Design the disc that shuts a DN80 water line, turning 90 degrees about a vertical stem axis. Measure from the centre of the bore.

The EPDM seat is 77.8 mm across over its middle 12 mm and about 8 mm thick. It has flats at 38 mm above and below, where the stems come through. The upper stem turns the disc: it has an 11 mm square from 18.3 to 33.8 mm up, and is fully round, 13.97 mm, from 36.4 mm. The lower stem is a plain 13.97 mm pin whose end lies 22 mm below centre. Both are pushed in after the disc is in place.

When open, the disc swings into pipes of 80 mm bore that begin 23 mm either side. Shut, it holds 16 bar from either face, about 7.8 kN. Worst torque is 63 N m. Yearly need: 3,000.

Fully wetted and loaded from both faces, the disc is stainless 316, investment cast to get its curved faces without milling.

It is 14 mm thick in the middle, where bending is greatest, and thins to about 5 mm at the rim to leave the flow free. The edge is ground to a sphere of 39.4 mm radius about the stem axis, so it presses 0.5 mm into the seat all round. Its corners are rounded 1.5 mm so that they do not cut the rubber. The hub ends lie at 38.5 mm and press 0.5 mm on the seat's flats.

Both sockets are blind, so no stem passes through the waterway. The upper has a 14 mm round mouth 5 mm deep, then an 11.06 mm square 16 mm deep, with 3.8 mm below it for the broach's chips. The square's corners are rounded to the mouth's own 14 mm circle, which still lets in the 13.97 mm stem. Sharp corners would be 15.6 mm across, so the broach would run them out through the mouth too and leave four notches 0.8 mm deep in the hub's end, which would scrape the seat as the disc turns; a plain 2 mm corner radius, though also 14 mm across, would foul the stem's square by 0.1 mm. The lower is a plain 14 mm bore, 17 mm deep.

CAD program (CadQuery, mm):

```python
"""Disc."""

import math

import cadquery as cq

STEM_D = 14
WAY_D = 77.8
FLAT_Z = 38
SQUEEZE = 0.5  # of the liner by the disc
DISC_R, HUB_END = WAY_D / 2 + SQUEEZE, FLAT_Z + SQUEEZE
DISC_T, DISC_EDGE, DISC_ROUND = 14, 4.4, 1.5
HUB_D, HUB_NOSE, HUB_ROUND, HUB_BLEND = 21, 12.5, 6, 5
SQUARE, SQUARE_PLAY, PILOT = 11, 0.06, 11.2  # ISO 5211 drive square for 63 N m
UPPER_SOCKET, DISC_SQUARE, LOWER_SOCKET, CHIP_ROOM = 5, 16, 17, 3.8  # depths in the disc


def disc_casting(stock=0):
    """The disc without its sockets; its edge is a sphere about the stem's axis, rounded into both faces."""
    over = DISC_R + 3
    rim = DISC_EDGE / 2 - 0.5

    # each face is an arc that leaves the disc's axis square to it
    slope = math.atan2(DISC_T / 2 - rim, over)
    face_r = over / math.sin(2 * slope)
    mid_x = face_r * math.sin(slope)
    mid_y = DISC_T / 2 - face_r * (1 - math.cos(slope))
    disc = (
        cq.Workplane("XY")
        .moveTo(0, DISC_T / 2)
        .threePointArc((mid_x, mid_y), (over, rim))
        .lineTo(over, -rim)
        .threePointArc((mid_x, -mid_y), (0, -DISC_T / 2))
        .close()
        .revolve(360, (0, 0, 0), (0, 1, 0))
    )

    hub = (
        cq.Workplane("XY")
        .cylinder(over, HUB_D / 2, centered=(True, True, False))
        .rotate((0, 0, 0), (0, 0, 1), 180)
        .translate((0, 0, HUB_NOSE))
        .faces("<Z")
        .edges()
        .fillet(HUB_ROUND)
    )
    hubs = hub.mirror("XY", union=True)

    # the curves where the hubs run into the disc's faces
    disc = (
        disc.union(hubs)
        .edges()
        .filter(lambda e: e.geomType() == "BSPLINE" and e.Length() > 4)
        .fillet(HUB_BLEND)
    )

    envelope = (
        cq.Workplane("XY")
        .sphere(DISC_R + stock)
        .rotate((0, 0, 0), (0, 0, 1), 90)
        .intersect(cq.Workplane("XY").box(2 * over, 2 * over, 2 * (HUB_END + stock)))
    )

    def on_rim(edge):
        middle = edge.positionAt(0.5)
        return (
            middle.Length > DISC_R - 0.1
            and abs(middle.y) > 1
            and abs(middle.z) < HUB_END + stock - 0.01
        )

    return disc.intersect(envelope).edges().filter(on_rim).fillet(DISC_ROUND)


result = (
    disc_casting()
    .faces(">Z")
    .workplane(origin=(0, 0, 0))
    .hole(STEM_D, UPPER_SOCKET)
    .faces(">Z")
    .workplane(origin=(0, 0, 0))
    .hole(PILOT, UPPER_SOCKET + DISC_SQUARE + CHIP_ROOM)
    .faces(">Z")
    .workplane(offset=-UPPER_SOCKET, origin=(0, 0, 0))
    .placeSketch(
        cq.Sketch()
        .rect(SQUARE + SQUARE_PLAY, SQUARE + SQUARE_PLAY)
        .circle(STEM_D / 2, mode="i")  # rounds the corners to the mouth's circle
    )
    .cutBlind(-DISC_SQUARE)
    .faces("<Z")
    .workplane(origin=(0, 0, 0))
    .hole(STEM_D, LOWER_SOCKET)
)
```
